We need the part that earths a drive tray to its server bay, above and below, before the drive's connector mates. It mounts on a steel channel 15 mm high and 0.8 thick. Datum: x from the tray's middle, y rearward from the back of the channel's wall, z from the channel's underside.

Contacts go at x -29, -20.7, then six from -12.4 every 6.75. At each, both flanges have a window 3.9 wide, open from the wall to y -5, and a slot 1.0 long centred on y -6.7. The windows run on through the bends into the wall, which there stands only from z 2 to 13. The wall has 18 vents, 3.9 × 4.2, in two rows at z 5 and 10, every 4.75 from x -13.05; keep them open. A 2.2 screw passes the wall at x -30.5, z 7.5, and can clamp the part.

The bay is 17 high, centred on the channel. Expect 500 insertions. 300,000 a year.

The contacts must flex 500 times in a 1 mm gap, so I use hard stainless 301 strip, 0.15 thick, made in a progressive die. One back plate, 61.5 × 10.6, lies behind the channel's wall and carries all sixteen fingers, which makes one piece to fit. It repeats the wall's vents and screw hole, so it blocks no air and the screw clamps it.

Each finger is 3.2 wide in its 3.9 window. It rises forward to a crest 1.4 above the flange, so the bay presses it down 0.4. The tip then drops through the slot and turns back under the bar between slot and window. That hook snaps the spring in place, keeps the tip from catching on the bay, and lets it slide as the arch flattens. The bends have 1.2 radius, eight times the thickness, because hard strip cracks in tight ones.

The model, in CadQuery:

```python
"""EMI spring."""

import math

import cadquery as cq

HEIGHT = 15
MID = HEIGHT / 2
VENT_W, VENT_H, VENT_R, VENT_PITCH, VENT_X, VENT_Z = 3.9, 4.2, 0.4, 4.75, -13.05, 2.5
VENTS = [(VENT_X + i * VENT_PITCH, MID + j * VENT_Z) for i in range(9) for j in (-1, 1)]
SCREW_X, SCREW_HOLE_D = -30.5, 2.4  # screw through the wall
FOIL, FINGER_W, FINGER_R, CREST = 0.15, 3.2, 1.2, 16.25
FINGER_PITCH, WIDE_PITCH, THIRD_FINGER = 6.75, 8.3, -12.4
FINGERS = [THIRD_FINGER - i * WIDE_PITCH for i in (2, 1)] + [THIRD_FINGER + i * FINGER_PITCH for i in range(6)]
PLATE_X0, PLATE_X1, PLATE_H = -33, 28.5, 10.6  # back plate
FINGER_PATH = [(0, MID + PLATE_H / 2), (0, 13.6), (-4.5, CREST), (-6.2, CREST), (-6.6, 14.6), (-5.6, 13.6)]  # inside, (y, z)


def rounded_path(offset):
    """The ends of the finger's lines and bends, (y, z), at an offset to the outside."""
    path = [cq.Vector(*p) for p in FINGER_PATH]
    ways = [(b - a).normalized() for a, b in zip(path, path[1:])]
    outward = [way.cross(cq.Vector(0, 0, 1)) * offset for way in ways]
    points = [path[0] + outward[0]]
    for i, corner in enumerate(path[1:-1]):
        setback = FINGER_R * math.tan(ways[i].getAngle(ways[i + 1]) / 2)
        points.append(corner - ways[i] * setback + outward[i])
        points.append(corner + ways[i + 1] * setback + outward[i + 1])
    points.append(path[-1] + outward[-1])
    return [(p.x, p.y) for p in points]


def trace(profile, points):
    """Draws lines and tangent bends in turn, from the first point to the last."""
    for line_end, bend_end in zip(points[1:-1:2], points[2:-1:2]):
        profile = profile.lineTo(*line_end).tangentArcPoint(bend_end, relative=False)
    return profile.lineTo(*points[-1])


inside = rounded_path(0)
outside = rounded_path(FOIL)[::-1]
profile = trace(cq.Workplane("YZ").moveTo(*inside[0]), inside)
profile = trace(profile.lineTo(*outside[0]), outside)
finger = profile.close().extrude(FINGER_W / 2, both=True)
fingers = finger.union(finger.mirror("XY", (0, 0, MID)))

# back plate with the vents and the screw's hole
spring = (
    cq.Workplane("XZ", origin=(0, FOIL, 0))
    .moveTo((PLATE_X0 + PLATE_X1) / 2, MID)
    .rect(PLATE_X1 - PLATE_X0, PLATE_H)
    .pushPoints(VENTS)
    .rect(VENT_W, VENT_H)
    .extrude(FOIL)
    .edges("|Y")
    .fillet(VENT_R)
    .moveTo(SCREW_X, MID)
    .circle(SCREW_HOLE_D / 2)
    .cutThruAll()
)
for x in FINGERS:
    spring = spring.union(fingers.translate((x, 0, 0)))

result = spring
```
